In the shank of a powered leg, a post from the battery housing must join rigidly to a tubular pylon below. This part is the joint. All depths are measured down from its top face.

- Post: a spigot 19.96 mm across reaches 17.5 mm deep, with an M10 thread up its centre. Above the spigot is a collar 31 mm across with two flats 26 mm apart, which face left and right; its underside sits 2.5 mm deep.
- The post must not turn by more than about half a degree.
- Pylon: 38 mm bore, its rim at 29 mm. Four countersunk M4 screws enter radially, 90 degrees apart, at 36 mm: front, back, left and right.
- Worst load: 170 Nm of fore-and-aft bending and 1,130 N down.
- Moving drives pass in front and behind, so stay within 46 mm diameter.
- Three a year, made singly.

The joint needs centring, clocking and clamping, and I give each its own feature. A 20 mm bore centres the spigot. A slot 26.15 mm wide and 2.5 mm deep takes the collar's flats; its 0.15 mm of play allows about half a degree. An M10 bolt from below pulls the collar onto the slot's floor. The bore is 1 mm deeper than the spigot, so the spigot cannot bottom first.

Tipping about the collar's edge, 170 Nm pulls 170 / 0.0155 = 11 kN on the bolt, which an M10 holds. Its head bears on a 5 mm floor.

Below the 43 mm body, a spigot 13 mm long fits the pylon. Bored to 29 mm for the bolt's head, it keeps a 4.5 mm wall for the M4 threads and bends to about 57 MPa at their holes.

It is nearly all round, so I turn it from 7075-T6 and mill the slot.

The model, in build123d:

```python
"""Pylon receiver, modelled upside down: z = 0 on its top face, and z runs down toward the pylon; x runs forward."""

from build123d import *

CLEAR = {2: 2.4, 2.5: 2.9, 3: 3.4, 4: 4.5, 5: 5.5, 6: 6.6, 10: 11}
RUN = 0.04
COLLAR_FLATS = 26
COLLAR_IN = 2.5
COLLAR_PLAY = 0.15  # of the collar's flats in their slot, so that the spigot alone centres the post
POST_SPIGOT, POST_FLOOR, POST_BOLT = (20, 15), 5, (10, 25)  # spigot, the receiver's floor under it, and the bolt that draws it home
PYLON_TOP = 195
PYLON_D = 44
PYLON_BORE = 38
PYLON_SCREW_Z = 188
PYLON_SINK = 0.5
SLEEVE_TOP = 224
SLEEVE_D = 43
SPIGOT = 13
SPIGOT_BORE = 29


def at(x, y, z, normal=(0, 0, 1)):
    """Place of a hole or a screw, whose head looks along the normal."""
    return Plane((x, y, z), z_dir=normal).location


FRONT = (1, 0, 0)
DOWN = (0, 0, -1)
ON_FLOOR, HANGING = (Align.CENTER, Align.CENTER, Align.MIN), (Align.CENTER, Align.CENTER, Align.MAX)
RECEIVER_FLOOR = COLLAR_IN + POST_SPIGOT[1] + 1
PYLON_HOLES = [Rot(0, 0, a) * at(PYLON_D / 2 - PYLON_SINK, 0, 0, FRONT) for a in range(0, 360, 90)]


def half(*points):
    """Half section (radius, z) of a round piece."""
    with BuildSketch(Plane.XZ) as sketch:
        Polygon(*points, align=None)
    return sketch.sketch


def drilled(d, depth, lead=0):
    """A hole below each active location, with a lead-in chamfer."""
    Cylinder(d / 2, depth, align=HANGING, mode=Mode.SUBTRACT)
    if lead:
        Cone(d / 2, d / 2 + lead, lead, align=HANGING, mode=Mode.SUBTRACT)


r, shoulder, s = SLEEVE_D / 2, SLEEVE_TOP - PYLON_TOP, (PYLON_BORE - RUN) / 2
with BuildPart() as part:
    revolve(half((0, 0), (r - 2, 0), (r, 2), (r, shoulder), (s, shoulder), (s, shoulder + SPIGOT - 1), (s - 1, shoulder + SPIGOT), (0, shoulder + SPIGOT)), Axis.Z)
    Box(SLEEVE_D, COLLAR_FLATS + COLLAR_PLAY, COLLAR_IN, align=ON_FLOOR, mode=Mode.SUBTRACT)  # clocks the post
    with Locations(at(0, 0, COLLAR_IN, DOWN)):
        drilled(POST_SPIGOT[0], RECEIVER_FLOOR - COLLAR_IN)
        drilled(CLEAR[POST_BOLT[0]], shoulder)
    with Locations((0, 0, shoulder + SPIGOT)):
        drilled(SPIGOT_BORE, shoulder + SPIGOT - RECEIVER_FLOOR - POST_FLOOR)
    with Locations([Pos(0, 0, SLEEVE_TOP - PYLON_SCREW_Z) * hole for hole in PYLON_HOLES]):
        drilled(4, 12)

result = part.part
```
